- Hangs a 150 kg payload under a helicopter's stub wing.
- Datum: the front bolt in the wing's rib; sizes aft and down.
- Rib: a 6 mm steel plate beside the pylon, with 9 mm holes for M8 bolts at the datum and at 55 aft, 13 down.
- The wing's skin passes about 25 mm below the datum and falls toward the tail. Its slot is 47 mm wide and 106 mm long, from 23 ahead to 82 aft.
- Below: a flat bar, 30 mm wide, meets the pylon 177 mm down. Two M10 screws come up from it, at 230 ahead and 250 aft, 22.5 mm from the rib's face.
- A 1 mm sheet will cover one face.
- Load: 1,470 N, times 3.5 in flight, centred up to 40 mm ahead of the datum.
- Four a year; low mass matters.

The worst pull is 1,470 × 3.5 = 5.15 kN. With its centre 40 mm ahead of the front bolt, that bolt takes 5.15 × 95 / 55 = 8.9 kN. In a 44 mm thick lug this makes 8,900 / (8 × 44) = 25 N/mm², easy for phenolic laminate. The plate comes ready-made, weighs half as much as aluminium, and is cut on a router without special tools.

With its 1 mm cover sheet the pylon is 45 mm thick and slips through the wing's slot. Five pockets, routed from the covered face down to a 5 mm floor, take out about 3.7 kg.

Material stays where it works: the lug with its two 9 mm holes is solid, and so are two 40 mm posts round the M10 threads, which are 28 mm deep. The top edge follows the wing's underside. Both sides of the aircraft use the same piece.

The part in build123d (millimetres):

```python
"""Pylon. Pocketed from one side, which a bonded sheet closes.

Here y runs aft from the front bolt, and z runs up from a zero 1392 below that bolt.
The solid lies flat, with y along its x and z along its y."""

import math
from build123d import *

PITCH = {3: 0.5, 4: 0.7, 5: 0.8, 6: 1, 8: 1.25, 10: 1.5, 12: 1.75, 14: 2}
CLEAR = {3: 3.4, 4: 4.5, 5: 5.5, 6: 6.6, 8: 9, 10: 11, 12: 13.5, 16: 16.5}
SKIN = 1.0
SEAM = 0.1
WING = ((540, 0, 0), (1510, 142, -53), 585, 420, 0.16)
WING_AT = Pos(0, -298, 1518) * Rot(-14, 0, 0)
PYLON_X, PYLON_T, PYLON_LOW, PYLON_Y, PYLON_BOLTS = 1276, 45, 1215, (-410, 450), ((0, 1392), (55, 1379))
RACK_SCREWS = (-230, 250)
PYLON_POCKETS = [(-385, -250, 33, 150), (-210, -30, 180, 132), (-15, 70, 126, 112), (85, 230, 110, 94), (270, 434, 90, 74)]  # from, to, heights
PYLON_FLOOR = 5  # a thirty-sixth of the widest pocket's span
PYLON_CORNER = 8.5  # of the pockets
SUB = Mode.SUBTRACT


def point(frame, x=0, y=0, z=0):
    return (frame * Pos(x, y, z)).position


def facing(origin, z, x=None):
    """A place at origin with its z along z, and its x as near to x as can be."""
    z = Vector(z).normalized()
    return Location(Plane(origin=origin, x_dir=Vector(x) - z * z.dot(Vector(x)) if x else None, z_dir=z))


def drilled(places, d, depth):
    """Holes that start at each place and run along its -z."""
    with Locations(*places):
        Cylinder(d / 2, depth, align=(Align.CENTER, Align.CENTER, Align.MAX), mode=SUB)


def tapped(places, d, depth):
    """Blind threads, with the tap drill three pitches deeper."""
    drilled(places, d, depth)
    drilled(places, round(d - PITCH[d], 1), depth + 3 * PITCH[d])


def outline(corners, radius=0):
    """A flat face through corners, rounded by radius."""
    face = Face(Wire.make_polygon(corners))
    face = face if face.normal_at().Z > 0 else Face(Wire.make_polygon(corners[::-1]))
    return face.fillet_2d(radius, face.vertices()) if radius else face


def foil(chord, ratio, out=0.0, count=24):
    """The upper side of a NACA four-digit section as (along, up), from nose to tail, moved out along its normal."""

    def at(t):
        s = 1 - math.cos(t * math.pi / 2)
        root = math.sqrt(2) * math.sin(t * math.pi / 4)
        return Vector(s, 5 * ratio * (0.2969 * root - 0.126 * s - 0.3516 * s**2 + 0.2843 * s**3 - 0.1036 * s**4)) * chord

    moved = [at(t) + Vector(0, 0, out).cross((at(t + 1e-5) - at(t - 1e-5)).normalized()) for t in (k / count for k in range(count + 1))]
    return [(p.X, p.Y) for p in moved]


def foil_row(surface, span, out, side=1):
    root, tip, root_chord, tip_chord, ratio = surface
    t = (span - root[0]) / (tip[0] - root[0])
    nose = Vector(root) + (Vector(tip) - Vector(root)) * t
    chord = root_chord + (tip_chord - root_chord) * t
    return [nose + Vector(0, y, side * (z + SEAM * (1 - y / chord / 5))) for y, z in foil(chord, ratio, out)]


def pylon_plate(thickness):
    """Flat in (y, z); its top follows the wing's underside, and its lug reaches up beside the rib."""
    under = [point(WING_AT, *p) for p in foil_row(WING, PYLON_X + PYLON_T, SKIN + 1.5, -1)]
    (front, front_z), (rear, rear_z) = PYLON_BOLTS
    with BuildPart() as part:
        with BuildSketch() as side:
            with BuildLine():
                top = Spline([(p.Y, p.Z) for p in under[3:]])
                Polyline(top @ 1, (PYLON_Y[1], 1305), (PYLON_Y[1], PYLON_LOW), (PYLON_Y[0], PYLON_LOW), (PYLON_Y[0], 1245), top @ 0)
            make_face()
            add(outline([(front - 18, 1300), (rear + 18, 1300), (rear + 18, rear_z + 11), (front - 18, front_z + 20)]))
            fillet([v for v in side.vertices() if front - 19 < v.X < rear + 19], 5.5)
            fillet([v for v in side.vertices() if v.X in PYLON_Y], 12)
        extrude(amount=thickness)
        drilled([(*p, thickness) for p in PYLON_BOLTS], CLEAR[8], thickness)
    return part.part


plate = pylon_plate(PYLON_T - SKIN)
with BuildPart() as part:
    add(plate)
    for front, rear, front_high, rear_high in PYLON_POCKETS:
        extrude(Pos(0, PYLON_LOW, PYLON_FLOOR) * outline([(front, 12), (rear, 12), (rear, rear_high), (front, front_high)], PYLON_CORNER), PYLON_T, mode=SUB)
    tapped([facing((y, PYLON_LOW, PYLON_T / 2), (0, -1, 0)) for y in RACK_SCREWS], 10, 28)

result = part.part
```
